- Carries ten motors and their spools in a robot forearm. Two a forearm, turned end for end; 40 a year.
- Datum: plate centre. Columns at x = −72, −36, 0, 36, 72; rows at y = ±18.
- Motors: at +8.7 in x from each column, 34.5 across, 9 mm pilot, two M2.5 screws 19 apart in y, threads 3.6 deep.
- Spool bearings: 8 mm outside, at −8.7 in x from each column. A module 0.3 gear pair links motor and spool.
- Three holder posts with 4.5 mm spigots: y = 0, x = −63.3, 8.7, 80.7.
- M3 circuit-board posts: at −9.3 in x from each column, y = 0 and 29.
- End blocks: M3 at (±103.5, ±18), 3 mm dowels at (±103.5, 0).
- Mounting rail above: M3 at y = 47, x = −60, −36, −12 on one plate, mirrored on the other.
- Loads: 140 N on a spool bearing. The two plates carry the 2.1 kg hand and a 2 kg load 324 mm from the arm's axis.

Teeth of module 0.3 forgive little error in their 17.4 mm centre distance. That decides the process: all pilots and bearing seats are milled in one set-up, in 6061 aluminium. A printed plate would not hold it.

The plate is 216 by 64 by 3 mm. With M2.5 × 6 screws, 3 mm of plate leaves 3 mm of thread in the motor's 3.6 mm. The spool bearings are pressed into 7.99 mm seats. The motors' 9 mm holes also let a motor leave with its pinion on.

Six ears, 12 mm wide, rise to y = 50.4 for the rail's screws. Each plate uses three. The other three let one drawing serve both banks, which is worth more at 40 a year than the few grams saved.

The dowel holes are 3.03 mm, a slide fit on dowels fixed elsewhere. Fifteen 9 mm windows save weight.

The model, in build123d:

```python
"""Motor plate."""

from collections import namedtuple
from build123d import *

Bearing = namedtuple("Bearing", "code bore outside width flange lip ring holds grams")
SPOOL_BEARING = Bearing("F693ZZ", 3, 8, 4, 9.5, 0.9, 4.4, 180, 0.9)
COLUMNS, PITCH, BANK_MIDDLE = 5, 36, 162
PLATE_LENGTH = 216
PLATE_HEIGHT = 64
PLATE = 3
PLATE_SCREW_INSET, PLATE_CORNER, EAR_WIDTH, EAR_TOP, PLATE_WINDOW = 4.5, 3.5, 12, 50.4, 9
MOTOR_PILOT = 9
MOTOR_SCREWS = 19
MODULE = 0.3
PINION_TEETH = 15
WHEEL_TEETH = 101
CENTRES = MODULE * (PINION_TEETH + WHEEL_TEETH) / 2
METAL_PRESS = 0.01
POST_SPIGOT = (4.5, 2.8)
BOARD_HOLES = [(CENTRES / 2 - PITCH / 2, y) for y in (0, 29)]
DOWEL_SLIDE = 3.03
ADAPTER_AT = 126
RAIL_SCREWS = (-24, 0, 24)
RAIL_SCREW_Z = 47
M2_5_CLEAR = 2.8
M3_CLEAR = 3.4
COLUMN_X = [PITCH * (k - (COLUMNS - 1) / 2) for k in range(COLUMNS)]
MOTORS = [(x + CENTRES / 2, y) for x in COLUMN_X for y in (PITCH / 2, -PITCH / 2)]
SPOOLS = [(x - CENTRES, y) for x, y in MOTORS]
POSTS = [(x + CENTRES / 2, 0) for x in COLUMN_X[::2]]
BOARD_POSTS = [(x + dx, y) for x in COLUMN_X for dx, y in BOARD_HOLES]
GUIDE_DOWELS = {side: (side * (PLATE_LENGTH / 2 - PLATE_SCREW_INSET), 0) for side in (-1, 1)}  # one at each end of the plate
PLATE_SCREWS = [(x, y) for x, _ in GUIDE_DOWELS.values() for y in (PITCH / 2, -PITCH / 2)]
EAR_HOLES = sorted({(side * (ADAPTER_AT + dx - BANK_MIDDLE), RAIL_SCREW_Z) for side in (-1, 1) for dx in RAIL_SCREWS})
PLATE_WINDOWS = [(x + CENTRES / 2 + side * PITCH / 4, 0) for x in COLUMN_X for side in (-1, 1)] + [(SPOOLS[0][0] - PITCH / 3, PITCH / 3 * k) for k in range(-2, 3)]  # they save weight

with BuildPart() as part:
    with BuildSketch():
        Rectangle(PLATE_LENGTH, PLATE_HEIGHT)
        with Locations(*[(x, 0) for x, _ in EAR_HOLES]):
            Rectangle(EAR_WIDTH, EAR_TOP, align=(Align.CENTER, Align.MIN))
        fillet(vertices(), PLATE_CORNER)
        with Locations(*MOTORS):
            Circle(MOTOR_PILOT / 2, mode=Mode.SUBTRACT)
            with GridLocations(0, MOTOR_SCREWS, 1, 2):
                Circle(M2_5_CLEAR / 2, mode=Mode.SUBTRACT)
        for places, d in ((SPOOLS, SPOOL_BEARING.outside - METAL_PRESS), (POSTS, POST_SPIGOT[0]), (BOARD_POSTS, 3), (PLATE_SCREWS + EAR_HOLES, M3_CLEAR),
                          (GUIDE_DOWELS.values(), DOWEL_SLIDE), (PLATE_WINDOWS, PLATE_WINDOW)):
            with Locations(*places):
                Circle(d / 2, mode=Mode.SUBTRACT)
    extrude(amount=-PLATE)

result = part.part
```
